Where a 3.0 mm fibre cable leaves a small metal plug, it must not be bent tighter than about 30 mm radius, however it hangs. Measured outward from the plug's rear face, the cable passes a 5.5 mm hole in a wall 0.8 thick; inside the wall is a pocket 1.45 long, 6.4 wide and 3.55 from the axis to its floor, closed by a lid. A crimped ring surrounds the cable from inside the plug, 4.0 in diameter to 3.7 mm out, then 3.6 from 4.2 to 6.8 mm out. The arms of a pull loop pass on both sides, 10.4 mm apart, and its root lies 3.95 below the axis. The part is threaded on the cable before crimping, and 200,000 are needed a year at 0 to 70 °C.

I mould it in TPE round a core pin, because it must both flex and stretch over the ring. The bore there is 3.8 mm, tight on the ring's 4.0 length, and a step to 3.2 behind the ring's end sets its place. From there the bore narrows to the cable's 3.0 at the tip.

A flange of 6.2 x 7.0 x 1.3 mm sits in the pocket. It is larger than the 5.5 hole, so the closed shell traps it without glue. Outside, the body is 7.0 across, which clears the loop's arms and root, and from 17.7 mm out it tapers to 4.3 at the tip, 33.7 mm out.

Nine pairs of slots, crossed in turn, leave webs 40% of the diameter wide. As the diameter shrinks, so do the webs, and the tip bends most. The slots are 4.7% of the diameter wide, from 0.33 mm near the plug down to 0.22 at the tip. In each plane the pairs stand 4 mm apart, so a pull in that plane closes them at 43 mm radius. A pull slanting between the planes closes both sets of slots and bends the cable 1.4 times as tightly, to 30 mm, and there the closed slots stop the bend inside the boot. Each pair closes after 5.4°, so the whole boot turns the cable by 34° at most. Past the tip only the cable's own stiffness guards it, and a hard sideways pull can still bend it tighter than 30 mm there, which the instructions for use must forbid. Slots 0.8 wide would close only at 17 mm, falling to 12 at the tip, and on a slanting pull at 12, falling to 8. Even a fifteenth of the diameter, which closes at 30 in one plane, would let a slanting pull reach 21. All slots are open along the mould's pull. The blades that form them are as thin as the slots, so they are hardened inserts that can be changed singly.

The model, in CadQuery:

```python
"""Boot. The plug's rear face is at x = -9.3, outward is -X, and the cable's axis is at z = 5."""

import cadquery as cq

EDGE = 0.3
GAP = 0.1
SEAM_Z = 5.0
HEAD_X = -9.3
BACK_X = -8.5
SEAT_X = (-7.0, -3.3)
CABLE_D, AXIS_Z = 3.0, SEAM_Z
BOOT_D, BOOT_TIP_D, BOOT_TIP, BOOT_TAPER, BOOT_BLEND = 7.0, 4.3, -43.0, -27.0, 20
NECK_D, FLANGE_W, FLANGE_H, FLANGE_R, FLANGE_X = 5.4, 6.2, 7.0, 1.5, (BACK_X + GAP, SEAT_X[0] - GAP)
SLOTS, SLOT_X, SLOT_PITCH, SLOT_W, SLOT_WEB = 9, -24.5, 2.0, 0.047, 0.4  # slot and web are shares of the diameter; the slots close at 43 mm radius, on a slanting pull at 30
SLEEVE_X = (-13.0, -4.25)
HEX_L = 1.5
HEX_X = (SLEEVE_X[1] - HEX_L, SLEEVE_X[1])
RING_X = (-16.1, HEX_X[0])
BOOT_GRIP, BOOT_STEP = 3.8, 3.2  # bore, stretched over the ring, and its step against the ring's end
BOOT_BORE = [(FLANGE_X[1], BOOT_GRIP / 2), (RING_X[0], BOOT_GRIP / 2), (RING_X[0], BOOT_STEP / 2), (BOOT_TIP, CABLE_D / 2)]

flange = (
    cq.Workplane("YZ", origin=(FLANGE_X[0], 0, AXIS_Z))
    .rect(FLANGE_W, FLANGE_H)
    .extrude(FLANGE_X[1] - FLANGE_X[0])
    .edges("|X")
    .fillet(FLANGE_R)
    .faces(">X")
    .workplane()
    .hole(BOOT_GRIP)
)

half = (
    cq.Sketch()
    .polygon([
        *BOOT_BORE[::-1], (FLANGE_X[1], NECK_D / 2), (HEAD_X - GAP, NECK_D / 2), (HEAD_X - GAP, BOOT_D / 2),
        (BOOT_TAPER, BOOT_D / 2), (BOOT_TIP, BOOT_TIP_D / 2), BOOT_BORE[-1],
    ])
    .vertices(cq.selectors.NearestToPointSelector((BOOT_TAPER, BOOT_D / 2, 0)))
    .fillet(BOOT_BLEND)
    .reset()
    .vertices(cq.selectors.NearestToPointSelector((BOOT_TIP, BOOT_TIP_D / 2, 0)))
    .fillet(EDGE)
    .reset()
)
boot = (
    cq.Workplane("XY", origin=(0, 0, AXIS_Z))
    .placeSketch(half)
    .revolve(360, (0, 0, 0), (1, 0, 0))
    .union(flange)
)

# pairs of slots, crossed in turn, so that the tip bends most
for i in range(SLOTS):
    x = SLOT_X - i * SLOT_PITCH
    d = BOOT_D - (BOOT_D - BOOT_TIP_D) * max(BOOT_TAPER - x, 0) / (BOOT_TAPER - BOOT_TIP)
    slots = (
        cq.Workplane("XY", origin=(x, 0, AXIS_Z))
        .rarray(1, BOOT_D + SLOT_WEB * d, 1, 2)
        .box(SLOT_W * d, BOOT_D, 2 * BOOT_D)
        .rotate((x, 0, AXIS_Z), (x + 1, 0, AXIS_Z), 90 * (i % 2))
    )
    boot = boot.cut(slots)

result = boot
```
